- A shallow well in a robot's deck that holds two switches under a hinged flap. 40 a year.
- Datum: the robot's axis, x outward through the well's middle, heights from the mounting plate's top.
- Plate: M4 threads at x = 186.5, 32 to each side, and a 20 mm wide slot under the switches.
- Deck: top at 43, radius 205, with an opening 77.6 wide from x = 165.7 outward.
- Switches for 16 mm panel holes at x = 186.5, y = -8 and 16; heads up to 22 across and 13 high, bodies 30 deep. One is pressed with up to 50 N. In one of each robot's two wells, the switch at y = -8 is the emergency stop.
- Flap: 71 wide, 2.5 thick, on 2.5 mm pins at x = 172.9, height 40.5. It lies flush when shut and must stop at 98° open.
- The shell beyond the deck is 3 mm thick. Its top falls 4° outward to a 10 mm rounding, whose corner would lie at radius 223, and its flank widens below. Parts under it stay 0.6 mm clear. It has a 22 mm finger notch at x = 212, down to height 28.

Hinge, flap stop, switch panel and finger notch meet in a space 77 mm wide. Printed PA12 makes them one piece, which is then painted.

The switch floor lies at height 24. The tallest head, 13 mm, then clears the shut flap by 3.5 mm, and the bodies reach down into the plate's slot. The floor is 3 mm thick and spans 56 mm between two solid legs. A 50 N press beside a switch hole gives about 19 MPa, with no help counted from the walls. The M4 screws pass through the legs, so they clamp solid plastic.

The back wall is 4 mm thick, and its upper edge stops the flap at 98°. The hinge holes are 2.8 mm, loose on the pins. At the outer side, a small cup continues the shell's notch, so that a finger gets under the flap without reaching into the robot.

In the well with the emergency stop, a shut flap would hide the button, and whoever needs it would first have to lift the flap. So that well is fitted without flap and pins. The stop is then always in sight, and a 13 mm head ends 6 mm below the deck's top, where a thumb or finger presses it from above. Both wells stay one part. In this one the hinge holes are left empty, and the assembly instructions must say so, because the holes would take a flap. The 40 wells a year need 20 flaps. The switch beside the stop lies open too, so whoever chooses the switches is asked for a recessed one there, which a hand that goes for the stop doesn't press.

CAD program (CadQuery, mm):

```python
"""Switch well. x and y are the brief's, but z counts from the ground: the mounting plate's top is at z = 532."""

import math
import cadquery as cq

BODY_R, FLANK_R, EQUATOR, WALL = 300, 455, 320, 3
DECK_Z = 575
DECK_R = 205
RIM_FILLET = 10
RIM_DRAFT = 4
GAP = 0.6
WELL_IN = 166
WELL_W = 77
WELL_WALL = 2
WELL_FLOOR = 556
WELL_CORNER = 3
WELL_MID, WELL_SCREW_Y, BUTTON_Y, BUTTON_D = 186.5, 32, (-8, 16), 16
FINGER_X, FINGER_D, FINGER_FLOOR = 212, 22, 560  # the notch in the rim, by which a finger gets under the flap
FLAP_T = 2.5
FLAP_W = 71
FLAP_OPEN = 98
FLAP_PIN = 2.5
WELL_BACK = WELL_IN + 2 * WELL_WALL
FLAP_X, FLAP_Z = WELL_BACK + FLAP_T * math.tan(math.radians(FLAP_OPEN / 2)), DECK_Z - FLAP_T  # the open flap leans on the well's back edge
TOP_Z = 526
TOP_T = 6
TOP_TOP = TOP_Z + TOP_T
CLEAR = {2: 2.4, 3: 3.4, 4: 4.5, 5: 5.5, 6: 6.6, 8: 9}


def flank(z, inset=0):
    """Radius of the body at this height."""
    return math.sqrt((FLANK_R - inset) ** 2 - (z - EQUATOR) ** 2) - FLANK_R + BODY_R


def egg_profile(inset=0):
    """Half section of the body above the mounting plate."""
    low, high, slope = TOP_TOP, DECK_Z - inset, math.tan(math.radians(RIM_DRAFT))
    rim = high - (flank(high, inset) - DECK_R) * slope
    middle = (low + rim) / 2
    return (
        cq.Sketch()
        .arc((flank(low, inset), low), (flank(middle, inset), middle), (flank(rim, inset), rim))
        .segment((0, rim + flank(rim, inset) * slope))
        .segment((0, low))
        .close()
        .assemble()
        .vertices(cq.selectors.NearestToPointSelector((flank(rim, inset), rim, 0)))
        .fillet(RIM_FILLET - inset)
        .reset()
    )


def egg(inset=0):
    """The body's outer form above the mounting plate, or what lies that far inside it."""
    return cq.Workplane("XZ").placeSketch(egg_profile(inset)).revolve(360, (0, 0, 0), (0, 1, 0))


cup = (
    cq.Workplane(origin=(FINGER_X, 0, FINGER_FLOOR - WELL_WALL))
    .circle(FINGER_D / 2 + WELL_WALL)
    .extrude(DECK_Z - FINGER_FLOOR)
    .intersect(egg(WALL + GAP))
)

pocket = (
    cq.Workplane(origin=(WELL_BACK + 30, 0, WELL_FLOOR))
    .rect(60, FLAP_W + GAP)
    .extrude(30)
    .intersect(cq.Workplane(origin=(0, 0, WELL_FLOOR)).circle(DECK_R - WELL_WALL).extrude(30))
)

well = (
    cq.Workplane(origin=(WELL_IN + 30, 0, TOP_TOP))
    .rect(60, WELL_W)
    .extrude(DECK_Z - TOP_TOP)
    .edges("|Z")
    .fillet(WELL_CORNER)
    .intersect(cq.Workplane(origin=(0, 0, TOP_TOP)).circle(DECK_R).extrude(DECK_Z - TOP_TOP))
    .union(cup)
    .cut(pocket)
    .cut(cq.Workplane(origin=(DECK_R, 0, FLAP_Z)).rect(30, FLAP_W + GAP).extrude(5))
    .cut(
        cq.Workplane(origin=(WELL_MID, 0, TOP_TOP))
        .rect(60, 2 * WELL_SCREW_Y - 8)
        .extrude(WELL_FLOOR - 3 - TOP_TOP)
    )
    .cut(
        cq.Workplane(origin=(FINGER_X, 0, FINGER_FLOOR))
        .circle(FINGER_D / 2)
        .extrude(DECK_Z - FINGER_FLOOR)
    )
    .cut(
        cq.Workplane(origin=(WELL_MID, 0, WELL_FLOOR))
        .pushPoints([(0, y) for y in BUTTON_Y])
        .circle((BUTTON_D + 0.3) / 2)
        .extrude(-5)
    )
    .cut(
        cq.Workplane(origin=(WELL_MID, 0, WELL_FLOOR))
        .pushPoints([(0, s * WELL_SCREW_Y) for s in (-1, 1)])
        .circle(CLEAR[4] / 2)
        .extrude(-30)
    )
    .cut(
        cq.Workplane("XZ", origin=(FLAP_X, WELL_W / 2, FLAP_Z))
        .circle((FLAP_PIN + 0.3) / 2)
        .extrude(WELL_W)
    )  # left empty in the well with the emergency stop, which has no flap
)

result = well
```
